The upper arm of a desktop robot is a pair of side members 22 mm apart, and this is the one beside the elbow's drive crank. With the shoulder axis as datum and x toward the elbow, it holds a flanged ball bearing 12 mm in outside diameter at the origin, whose flange, 13.6 mm across and 0.8 mm thick, lies on the outer face, takes a 5.03 mm steel axle end at x = 116 mm as a press fit, and is tied to its partner by M3 spacers at x = 13, y = plus and minus 6 mm. The bearing carries up to 117 N and the arm up to 1.0 N m of bending; the crank's screw heads turn 3 mm outside this member's inner face. The robots are built at 2,000 a year and used indoors.

With moving screw heads 3 mm from the inner face, the member has to be thin and flat. I cut it by laser from 1.9 mm 5052-H32, which leaves 1.1 mm free over the sheet. The heads also pass over the rim of the bearing's 0.8 mm flange, and there only about 0.3 mm is left. The crank's axle keeps that gap, since its shoulder rests on the bearing's inner ring. A thicker sheet, or a bearing not pressed fully home, would instead push the crank toward its servo, where the spline has only 0.5 mm of float.

The bearing seat is reamed to 11.99 mm and the axle hole to 5.00 mm, so both parts press in. Reaming also gives the round holes that a laser edge doesn't. The outline is two round ends, 16 mm radius at the shoulder and 9 mm at the elbow, joined by tangents, since the bending moment falls toward the elbow.

A slot and three round holes of 14, 8 and 5 mm run down the middle, where bending stress is lowest, and save about 1.8 g. At the 14 mm hole the plate is 24.7 mm deep. Even the full 1.0 N m there gives only about 6 MPa.

The part in build123d (millimetres):

```python
"""Near arm plate."""

import math
from build123d import *

T = 1.9
M3_CLEAR = 3.4
PRESS = 0.01  # bearing seats are reamed so much under
SHAFT_BEARING = (6, 12, 4, 13.6, 0.8)  # MF126ZZ
SHAFT_SEAT = SHAFT_BEARING[1] - PRESS
ARM_L = 116
ARM_FOOT_R = 16
ARM_HEAD_R = 9
ARM_HOLES = [(61, 14), (81, 8), (98, 5)]
ARM_SLOT_AT, ARM_SLOT_L, ARM_SLOT_W = 35, 21.5, 6
ARM_SMALL_HOLES, ARM_SMALL_HOLE_D = [(22.5, 11.2), (22.5, -11.2)], 3
ARM_SPACERS = [(13, 6), (13, -6)]
SPIGOT_D = 5


def link_outline(length, r0, r1):
    """Two round ends along x, joined by their tangents."""
    sin = (r0 - r1) / length
    cos = math.sqrt(1 - sin * sin)
    with BuildSketch() as sketch:
        with BuildLine():
            foot = ThreePointArc((r0 * sin, r0 * cos), (-r0, 0), (r0 * sin, -r0 * cos))
            head = ThreePointArc((length + r1 * sin, -r1 * cos), (length + r1, 0), (length + r1 * sin, r1 * cos))
            Line(foot @ 1, head @ 0)
            Line(head @ 1, foot @ 0)
        make_face()
    return sketch.sketch


def arm_outline():
    with BuildSketch() as sketch:
        add(link_outline(ARM_L, ARM_FOOT_R, ARM_HEAD_R))
        for x, d in ARM_HOLES:
            with Locations((x, 0)):
                Circle(d / 2, mode=Mode.SUBTRACT)
        with Locations((ARM_SLOT_AT, 0)):
            SlotOverall(ARM_SLOT_L, ARM_SLOT_W, mode=Mode.SUBTRACT)
        with Locations(*ARM_SMALL_HOLES):
            Circle(ARM_SMALL_HOLE_D / 2, mode=Mode.SUBTRACT)
        with Locations(*ARM_SPACERS):
            Circle(M3_CLEAR / 2, mode=Mode.SUBTRACT)
        with Locations((ARM_L, 0)):
            Circle(SPIGOT_D / 2, mode=Mode.SUBTRACT)
    return sketch.sketch


with BuildPart() as plate:
    extrude(arm_outline(), amount=T)
    Hole(SHAFT_SEAT / 2)

result = plate.part
```
